Needed: the upper cover of a micro steering servo, 3,000 a year. It closes the gear train, carries the output's upper bearing and bolts the servo to the car. Millimetres: x from the motor end, y from the middle, z from the seam with the case below (16.6 x 8.5, corners R0.8).

- Output at (12.2, 0): wheel R3.55 up to z 5.1; bearing 4 x 7 x 2.5 from z 5.3; 3.97 spline, to be clear above z 8.6
- Gear pins, 0.79: (7.8, 0) up to z 6.5, and (4.88, 1.18) up to z 4.2; wheels R2.5 on both, below z 3
- Pinions: R1.25 on the first pin, top at z 5.05; R0.94 on the second, top at z 3.05; the motor's, R0.86 at (3, -1.25), top at z 0
- Case below: spigot R3.63 about the output and peg 1.2 at (1.15, -3.1), both 1.7 high
- Case screws, M1, thread-rolling: three long ones from below at (1.15, 3.1), (15.45, 3.1) and (15.45, -3.1), which hold in this cover and reach z 2.6; one from the deck at (5.3, -3) into the case below, head 1.6 x 0.45
- Car: M1.4 screws at (3.3, -6.25) and (13.3, -6.25), on posts at z 2.0; up to 23 N sideways at each
- Dusty surroundings

Bearing, pins and spigot must agree closely, so their seats are all milled from the seam side in one set-up. 6061-T6 keeps the cover light and needs no tooling at this volume.

The gear room follows the wheels. Its wall is 0.60 mm beside the output and 0.47 mm beside the short pin's wheels. Only the output, its bearing, its pinion and the long pin need more height, so a tower rises over them and tapers to an R2.4 nose round the long pin. The rest stays a low deck at z 4.9.

The bearing seats in 7.01 mm against a shoulder that is open to 6.3 mm, so it touches the outer ring only. A 4.2 mm collar bore leaves little gap for dust.

The lugs are part of the cover, 2.9 mm thick, with 1.55 mm holes. They flare into the wall with filleted roots. At the thinnest, about 2.6 mm² stands beside each hole: 23 N gives 9 MPa.

CAD program (CadQuery, mm):

```python
"""Top cover. Here z runs from the servo's underside: the seam, the brief's z 0, lies at 12.4."""

import cadquery as cq
from math import acos, asin, atan2, cos, degrees, dist, radians, sin, tan

LENGTH, WIDTH, CORNER_R, FOOT = 16.6, 8.5, 0.8, 6
FRONT, BACK = -WIDTH / 2, WIDTH / 2
Z_HIGH_SEAM = 12.4
Z_DECK = 17.3
Z_TOWER = 20.7
Z_COLLAR = 21
TOP_CHAMFER = 0.25
BLEND_R = 0.3
BLEND_SINK = 0.01
EDGE_BREAK = 0.1
LEAD_IN = 0.3
MOUTH_ANGLE = 118
NOSE_R, COLLAR_D, COLLAR_BORE = 2.4, 5.5, 4.2
LUG_PITCH, LUG_OUT, LUG_HOLE, LUG_MOUTH, LUG_ROOT_R = 10, 2, 1.55, 1.85, 1.2
Z_LUG, LUG_R, LUG_FLANK = 14.4, 1.15, 28
Z_LUG_LIP, LUG_LIP_R, LUG_LIP_FLANK = 16.4, 1.45, 22
LUGS = [(LENGTH / 2 + side * LUG_PITCH / 2, FRONT - LUG_OUT) for side in (-1, 1)]
# Gears: module and number of teeth
FINE_MODULE = 0.15
LAST_MODULE = 0.2
MOTOR_PINION = (FINE_MODULE, 9)
MIDDLE_PINION, MIDDLE_WHEEL = (FINE_MODULE, 10), (FINE_MODULE, 32)
LAST_PINION, OUTPUT_WHEEL = (LAST_MODULE, 10), (LAST_MODULE, 34)


def pitch_r(teeth):
    module, count = teeth
    return module * count / 2


def polar(radius, angle, centre=(0, 0)):
    return (centre[0] + radius * cos(radians(angle)), centre[1] + radius * sin(radians(angle)))


def heading(start, end):
    return degrees(atan2(end[1] - start[1], end[0] - start[0]))


def apex(a, from_a, b, from_b):
    """The point at these distances from a and b, on the right of the line from a to b."""
    base = dist(a, b)
    return polar(from_a, heading(a, b) - degrees(acos((from_a**2 + base**2 - from_b**2) / (2 * from_a * base))), a)


OUTPUT = (12.2, 0)
MOTOR = (FOOT / 2, FRONT + FOOT / 2)
LONG_PIN = (OUTPUT[0] - pitch_r(OUTPUT_WHEEL) - pitch_r(LAST_PINION), 0)
SHORT_PIN = apex(LONG_PIN, pitch_r(MIDDLE_WHEEL) + pitch_r(MIDDLE_PINION), MOTOR, pitch_r(MIDDLE_WHEEL) + pitch_r(MOTOR_PINION))
PIN_SEAT_D = 0.8
END_FLOAT = 0.03
LONG_PIN_L = 8
Z_LONG_PIN = 10.9
SHORT_PIN_L = 6
Z_SHORT_PIN = 10.6
PIN_MOUTH = 1.1
PIN_SPARE = 0.15
Z_LONG_SEAT, Z_SHORT_SEAT = Z_LONG_PIN + LONG_PIN_L + PIN_SPARE, Z_SHORT_PIN + SHORT_PIN_L + PIN_SPARE
LOWER_GEAR_L = 1.47
THIRD_GEAR_L = 2.15
FOURTH_GEAR_L = 3.35
Z_FIRST = 11.8
Z_SECOND = 12.6
Z_THIRD, Z_FOURTH = (z + LOWER_GEAR_L + END_FLOAT for z in (Z_FIRST, Z_SECOND))
Z_CEILING, Z_NOSE_CEILING = Z_THIRD + THIRD_GEAR_L + END_FLOAT, Z_FOURTH + FOURTH_GEAR_L + END_FLOAT
OUTPUT_ROOM_R, OUTPUT_WHEEL_ROOM_R, WHEEL_ROOM_R, NOSE_ROOM_R, PINION_ROOM_R, ROOM_BLEND_R, ROOM_MOUTH = 3.65, 3.62, 2.6, 1.5, 1.1, 1, 0.15
Z_SPIGOT = 14.1
PEG_HOLE = 1.25
BEARING_D = 7
BEARING_W = 2.5
Z_BEARING = 17.7
RELIEF_D = 6.3
RELIEF_H = 0.1
BEARING_SEAT_D = BEARING_D + 0.01
SCREW_PASS_D = 1.1
PILOT_D = 0.9
SCREW_INSET = 1.15
PILOT_L = 3.3
CORNER_SCREWS = [(SCREW_INSET, BACK - SCREW_INSET), (LENGTH - SCREW_INSET, BACK - SCREW_INSET), (LENGTH - SCREW_INSET, FRONT + SCREW_INSET)]
PEG = (SCREW_INSET, FRONT + SCREW_INSET)
DECK_SCREW = (5.3, -3)
DECK_SEAT_D = 1.9
Z_DECK_SEAT = 16.65


def level(z):
    return cq.Workplane("XY", origin=(0, 0, z))


def from_below(z):
    """A plane at z for holes that go upward; its y runs against the product's."""
    return cq.Workplane(cq.Plane(origin=(0, 0, z), xDir=(1, 0, 0), normal=(0, 0, -1)))


def flipped(points):
    return [(x, -y) for x, y in points]


def lugged_outline(z, radius, flank):
    """The case with both lugs: a round tip, flanks that flare toward the case, and filleted roots."""
    tip_x, tip_y = polar(radius, -flank)
    root_x = tip_x + (LUG_OUT - tip_y) * tan(radians(flank))
    outline = level(z).moveTo(CORNER_R, FRONT)
    for x, y in LUGS:
        outline = (
            outline.lineTo(x - root_x, FRONT)
            .lineTo(x - tip_x, y + tip_y)
            .threePointArc((x, y - radius), (x + tip_x, y + tip_y))
            .lineTo(x + root_x, FRONT)
        )
    return (
        outline.lineTo(LENGTH - CORNER_R, FRONT)
        .tangentArcPoint((CORNER_R, CORNER_R))
        .lineTo(LENGTH, BACK - CORNER_R)
        .tangentArcPoint((-CORNER_R, CORNER_R))
        .lineTo(CORNER_R, BACK)
        .tangentArcPoint((-CORNER_R, -CORNER_R))
        .lineTo(0, FRONT + CORNER_R)
        .tangentArcPoint((CORNER_R, -CORNER_R))
        .close()
        .offset2D(LUG_ROOT_R)
        .offset2D(-LUG_ROOT_R)
    )


def tower_outline(z):
    """Square at the output end; from the round about the output it tapers to the nose about the long pin."""
    taper = 90 + degrees(asin((BACK - NOSE_R) / dist(OUTPUT, LONG_PIN)))
    return (
        level(z)
        .moveTo(LENGTH, FRONT + CORNER_R)
        .lineTo(LENGTH, BACK - CORNER_R)
        .tangentArcPoint((-CORNER_R, CORNER_R))
        .lineTo(OUTPUT[0], BACK)
        .threePointArc(polar(BACK, (90 + taper) / 2, OUTPUT), polar(BACK, taper, OUTPUT))
        .lineTo(*polar(NOSE_R, taper, LONG_PIN))
        .threePointArc(polar(NOSE_R, 180, LONG_PIN), polar(NOSE_R, -taper, LONG_PIN))
        .lineTo(*polar(BACK, -taper, OUTPUT))
        .threePointArc(polar(BACK, -(90 + taper) / 2, OUTPUT), (OUTPUT[0], FRONT))
        .lineTo(LENGTH - CORNER_R, FRONT)
        .tangentArcPoint((CORNER_R, CORNER_R))
        .close()
    )


def gear_room():
    """The room that the wheels turn in; it also clears the top of the motor pinion, which ends at the seam."""
    height = Z_CEILING - Z_HIGH_SEAM
    room = level(Z_HIGH_SEAM).moveTo(*OUTPUT).circle(OUTPUT_ROOM_R + ROOM_BLEND_R).extrude(height)
    for centre, radius in ((LONG_PIN, WHEEL_ROOM_R), (SHORT_PIN, WHEEL_ROOM_R), (MOTOR, PINION_ROOM_R)):
        room = room.union(level(Z_HIGH_SEAM).moveTo(*centre).circle(radius + ROOM_BLEND_R).extrude(height))
    # Drawn oversize, then brought in, so that the corners between the circles become round
    return room.faces(">Z").wires().toPending().offset2D(-ROOM_BLEND_R).extrude(-height, combine=False)


def room_round(z):
    """The air round the tower, which stands on the level z; it leaves a blend that runs into the tower's wall."""
    air = (
        level(z)
        .rect(4 * LENGTH, 4 * WIDTH)
        .extrude(2 * BLEND_R)
        .cut(tower_outline(z).offset2D(-BLEND_SINK).extrude(2 * BLEND_R))
    )
    mouth = cq.selectors.BoxSelector((0, FRONT, z - BLEND_R), (LENGTH, BACK, z + BLEND_R))
    return air.faces("<Z").edges(mouth).fillet(BLEND_R)


case = (
    level(Z_HIGH_SEAM)
    .center(LENGTH / 2, 0)
    .rect(LENGTH, WIDTH)
    .extrude(Z_LUG - Z_HIGH_SEAM)
    .edges("|Z")
    .fillet(CORNER_R)
    .faces("<Z")
    .edges()
    .chamfer(EDGE_BREAK)
)
lugs = lugged_outline(Z_LUG, LUG_R, LUG_FLANK).extrude(Z_LUG_LIP - Z_LUG)
# The deck's chamfer runs on up through the blend at the tower's root
deck = (
    lugged_outline(Z_LUG_LIP, LUG_LIP_R, LUG_LIP_FLANK)
    .extrude(Z_DECK + BLEND_R - Z_LUG_LIP)
    .faces(">Z")
    .edges()
    .chamfer(TOP_CHAMFER + BLEND_R)
)
tower = tower_outline(Z_LUG_LIP).extrude(Z_TOWER - Z_LUG_LIP).faces(">Z").edges().chamfer(TOP_CHAMFER)
collar = cq.Solid.makeCone(
    COLLAR_D / 2, COLLAR_D / 2 - (Z_COLLAR - Z_TOWER), Z_COLLAR - Z_TOWER, cq.Vector(*OUTPUT, Z_TOWER), cq.Vector(0, 0, 1)
)
cover = case.union(lugs).union(deck).cut(room_round(Z_DECK)).union(tower).union(cq.Workplane(obj=collar))

cover = cover.copyWorkplane(level(Z_DECK)).pushPoints(LUGS).cskHole(LUG_HOLE, LUG_MOUTH, MOUTH_ANGLE)
cover = (
    cover.copyWorkplane(level(Z_DECK))
    .pushPoints([DECK_SCREW])
    .cboreHole(SCREW_PASS_D, DECK_SEAT_D, Z_DECK - Z_DECK_SEAT)
)

# Gear room, with a lead-in for the spigot
cover = cover.cut(gear_room())
cover = cover.cut(level(Z_CEILING).moveTo(*LONG_PIN).circle(NOSE_ROOM_R).extrude(Z_NOSE_CEILING - Z_CEILING))
cover = cover.faces("<Z").edges("%CIRCLE").filter(lambda edge: edge.radius() > CORNER_R).chamfer(ROOM_MOUTH)

# Room for the output wheel, then the bearing seat, whose shoulder touches the outer ring only
seat, shoulder, relief = BEARING_SEAT_D / 2, Z_BEARING + BEARING_W, Z_BEARING + BEARING_W + RELIEF_H
cover = cover.cut(
    cq.Workplane("XZ", origin=(*OUTPUT, 0))
    .polyline([
        (0, Z_CEILING), (OUTPUT_WHEEL_ROOM_R, Z_CEILING), (OUTPUT_WHEEL_ROOM_R, Z_BEARING), (seat + EDGE_BREAK, Z_BEARING), (seat, Z_BEARING + EDGE_BREAK),
        (seat, shoulder), (RELIEF_D / 2, shoulder), (RELIEF_D / 2, relief), (COLLAR_BORE / 2, relief), (COLLAR_BORE / 2, Z_COLLAR), (0, Z_COLLAR),
    ])
    .close()
    .revolve(360, (0, 0), (0, 1))
)

# Seats for the pins' upper ends, the peg's hole, and pilot holes for the long screws
for centre, start, end in ((LONG_PIN, Z_NOSE_CEILING, Z_LONG_SEAT), (SHORT_PIN, Z_CEILING, Z_SHORT_SEAT)):
    cover = (
        cover.copyWorkplane(from_below(start))
        .pushPoints(flipped([centre]))
        .cskHole(PIN_SEAT_D, PIN_MOUTH, MOUTH_ANGLE, end - start)
    )
cover = (
    cover.copyWorkplane(from_below(Z_HIGH_SEAM))
    .pushPoints(flipped(CORNER_SCREWS))
    .cskHole(PILOT_D, SCREW_PASS_D, 90, PILOT_L)
)
cover = (
    cover.copyWorkplane(from_below(Z_HIGH_SEAM))
    .pushPoints(flipped([PEG]))
    .cskHole(PEG_HOLE, PEG_HOLE + 2 * ROOM_MOUTH, 90, Z_SPIGOT + LEAD_IN - Z_HIGH_SEAM)
)

result = cover
```
